Where a 1.6 mm fibre leg leaves its plug, it needs a flexible guard that keeps a 15 N side pull from bending it tighter than 30 mm radius. Starting at the plug's collar face, the guard passes over a 3.5 mm collar with a 4.1 mm lip, whose 45° holding face starts at 1.3 mm, then a crimp up to 3.4 mm across, and a shrink tube that is 3.9 mm across from 6.9 to 8.9 mm, narrows to 2.6 mm at 10.9 mm and ends at 16.9 mm. A second plug lies beside it with its axis 6.25 mm away, the whole may reach 30 mm back, and yearly need is 2,000,000.

TPE, injection moulded over a tapered core, is soft enough to push over the lip and to be blown off the core past its own shoulder. That 45° shoulder hooks 0.3 mm behind the lip.

The outside is 5.4 mm, so two boots side by side keep 0.85 mm between them. The bore opens to 4.2 mm round the crimp, which leaves 0.6 mm of wall, then narrows to a neck of 2.35 to 2.25 mm that squeezes the 2.6 mm shrink tube. It ends in a 1.8 mm exit for the leg.

From 11.5 mm on, the outside tapers to 3.1 mm at the tip, 24.7 mm back, so stiffness falls off gradually. Six pairs of 0.6 mm slots help it bend. Each pair leaves two webs 1.2 mm wide and is turned 90° from the last, so the boot yields in both directions. The boot misses the 30 mm bend radius, and no boot within the allowed reach can hold it. A pull square to the plug turns the leg through 90°, which takes 47 mm of length at that radius, but the crimp ends at 8.9 mm and leaves only 15.8 mm of boot to bend: 10 mm radius at best. Even a boot that used all of the 30 mm allowed would have 21.1 mm to bend, or 13 mm radius, and a guard that holds 30 mm would have to reach 56 mm back. So the lead engineer must choose before the boot is made: allow 56 mm for a longer boot, or lower the limit to 5 mm and have the cord's designer change the leg to fibre rated for that radius (ITU-T G.657.B3). The fibre is the better choice, since it keeps the boot within its 30 mm of reach, but the boot will still miss the 30 mm radius. The bend radius at 15 N needs a test, and must stay above those 5 mm.

CAD program (FreeCAD, mm):

```python
"""Boot."""

import FreeCAD as App
import Part
from FreeCAD import Vector

CORE_TAPER = 0.1
LAND = 0.2
HOUSING_L = 20.0
OVERTRAVEL = 0.15
COLLAR_D = 3.5
COLLAR_L = 2.6
LIP_L = 1.3
BOOT_X = HOUSING_L + OVERTRAVEL
CRIMP_X = BOOT_X + COLLAR_L
SLEEVE_L = 6.3
SHRINK_L = 10.0
SHRINK_LAP = 2.0
SHRINK_CONE_L = 2.0
SHRINK_X = CRIMP_X + SLEEVE_L - SHRINK_LAP
BOOT_D, BOOT_TIP_D, BOOT_L, BOOT_GRIP_L, EDGE_R = 5.4, 3.1, 24.7, 11.5, 0.3
FLEX_SLOTS, FLEX_START, FLEX_PITCH, FLEX_W, FLEX_WEB = 6, 13.0, 1.9, 0.6, 1.2
BOOT_ROOM_D, BOOT_NECK_D, BOOT_EXIT_D = 4.2, 2.35, 1.8


def turned(*points):
    """A solid of revolution about x, from its half section of (x, diameter) points."""
    outline = [Vector(x, d / 2, 0) for x, d in points]
    section = Part.Face(Part.makePolygon(outline + outline[:1]))
    return section.revolve(Vector(0, 0, 0), Vector(1, 0, 0), 360)


def boot_bore():
    """A 45 degree shoulder that hooks behind the lip on the plug's collar, room for the crimp, and a neck, drawn unstretched, that squeezes the shrink tube."""
    mouth, shrink = COLLAR_L - LIP_L, SHRINK_X - BOOT_X + 2 * LAND
    room = shrink + SHRINK_LAP
    return turned((0, 0), (BOOT_L, 0), (BOOT_L, BOOT_EXIT_D), (shrink + SHRINK_L, BOOT_NECK_D - CORE_TAPER), (room + SHRINK_CONE_L + 2 * LAND, BOOT_NECK_D),
                  (room, BOOT_ROOM_D - CORE_TAPER), (mouth + (BOOT_ROOM_D - COLLAR_D) / 2, BOOT_ROOM_D), (mouth, COLLAR_D), (0, COLLAR_D))


boot = turned((0, 0), (BOOT_L, 0), (BOOT_L, BOOT_TIP_D), (BOOT_GRIP_L, BOOT_D), (0, BOOT_D))
end_edges = [e for e in boot.Edges if not EDGE_R < e.CenterOfMass.x < BOOT_L - EDGE_R]
boot = boot.makeFillet(EDGE_R, end_edges).cut(boot_bore())

# Pairs of flex slots, each square to the pair before
for k in range(FLEX_SLOTS):
    x = FLEX_START + k * FLEX_PITCH
    for angle in (90 * k, 90 * k + 180):
        slot = Part.makeBox(FLEX_W, BOOT_D, BOOT_D, Vector(x - FLEX_W / 2, FLEX_WEB / 2, -BOOT_D / 2))
        slot.rotate(Vector(0, 0, 0), Vector(1, 0, 0), angle)
        boot = boot.cut(slot)

result = boot
Part.show(result)
```
